- Carries the right drive wheel of a 48 kg robot, and a small roller behind it that stops the robot tipping backward.
- Datum: the wheel's axis, at the plate's outboard face.
- Leg: a 20 × 40 steel tube, outboard of the plate, ends about 61 above the axis. Its inboard face leans 3.5° inward going up, and meets the datum plane 54 up. The wheel must stand upright.
- Gearmotor, inboard: three M6 bolts on radius 28, one straight below the axis.
- Axle housing, outboard: its spigot of 38 passes through and centres itself on the motor.
- Wheel load: 270 N at 91 outboard.
- Roller: 40 across, on an M6 bolt 130 behind and 27.5 below the axis; up to 270 N.
- The leg's skin leaves an opening 94 wide from about 8 above the wheel's axis upward; below that it is open to the rear.
- Hands may meet the edges; the deburring machine takes 300 mm.
- Two a year.

An upright wheel on a splayed leg needs a 3.5° kink somewhere. I put it in this plate, 54 mm above the axis, so that the upper part lies flat on the tube for welding and the lower part stays upright.

It is 5 mm S235, laser-cut and bent once, 90 mm wide. The wheel bends it with 270 × 93.5 = 25 N m. At the weakest section, through the upper two bolt holes and the spigot's hole, about 50 mm of width is left. If the plate carried everything alone there, it would see 120 MPa, half of yield.

The centre hole is 39 mm, so the plate never fights the spigot's own centring.

The roller's arm is cut from the same sheet. It is 42 mm deep at its root and tapers to 21, since the load acts nearly in its plane: 270 × 85 mm gives 16 MPa.

At 186 mm long the plate fits the deburring machine, which rounds its edges before painting.

CAD program (CadQuery, mm):

```python
"""Foot plate R."""

import math
import cadquery as cq


def sin(degrees):
    return math.sin(math.radians(degrees))


def cos(degrees):
    return math.cos(math.radians(degrees))


CLEAR = {2: 2.4, 2.2: 2.5, 2.9: 3.3, 3: 3.4, 3.5: 4, 4: 4.5, 4.2: 4.5, 5: 5.5, 6: 6.6, 8: 9}
SPLAY = 3.5
WHEEL_D = 125
FOOT_T, FOOT_W, FOOT_BEND = 5, 90, 54
FOOT_PATH = [(FOOT_T / 2, -38), (FOOT_T / 2, FOOT_BEND), (FOOT_T / 2 + 72 * sin(SPLAY), FOOT_BEND + 72 * cos(SPLAY))]
ROLLER = (40, 14)
ROLLER_REACH = 130
ROLLER_CLEAR = 15
ROLLER_AT = (ROLLER_REACH, ROLLER_CLEAR + (ROLLER[0] - WHEEL_D) / 2)
HOUSING_D = 38


def folded(path, thickness, width):
    """A bent sheet from the corners of its middle; the inside radius is one thickness."""
    (x0, z0), (x1, z1), (x2, z2) = path
    half = thickness / 2
    dx, dz = half * cos(SPLAY), half * sin(SPLAY)
    middle_r = 1.5 * thickness
    bend_x, bend_z = x1 + middle_r, z1 - middle_r * math.tan(math.radians(SPLAY / 2))

    def on_bend(radius, angle):
        return bend_x - radius * cos(angle), bend_z + radius * sin(angle)

    inside, outside = thickness, 2 * thickness
    return (
        cq.Workplane("XZ")
        .moveTo(x0 - half, z0)
        .lineTo(x0 + half, z0)
        .lineTo(*on_bend(inside, 0))
        .threePointArc(on_bend(inside, SPLAY / 2), on_bend(inside, SPLAY))
        .lineTo(x2 + dx, z2 - dz)
        .lineTo(x2 - dx, z2 + dz)
        .lineTo(*on_bend(outside, SPLAY))
        .threePointArc(on_bend(outside, SPLAY / 2), on_bend(outside, 0))
        .close()
        .extrude(width / 2, both=True)
    )


def make_foot_plate_r():
    low = FOOT_PATH[0][1]
    tip = ROLLER_AT[1] - low

    # the roller's spur
    spur = (
        cq.Workplane("YZ")
        .polyline([
            (FOOT_W / 2, low),
            (ROLLER_REACH + tip, low),
            (ROLLER_REACH + tip, low + 2 * tip),
            (FOOT_W / 2, 4),
        ])
        .close()
        .extrude(FOOT_T)
        .edges("|X and >Y")
        .fillet(tip - 1)
    )

    motor_bolts = cq.Workplane("YZ").polarArray(28, -90, 360, 3).circle(CLEAR[6] / 2).extrude(9)
    roller_bolt = cq.Workplane("YZ").center(*ROLLER_AT).circle(CLEAR[6] / 2).extrude(9)
    housing = cq.Workplane("YZ").circle((HOUSING_D + 1) / 2).extrude(9)

    return (
        folded(FOOT_PATH, FOOT_T, FOOT_W)
        .union(spur)
        .cut(motor_bolts)
        .cut(roller_bolt)
        .cut(housing)
    )


result = make_foot_plate_r()
```
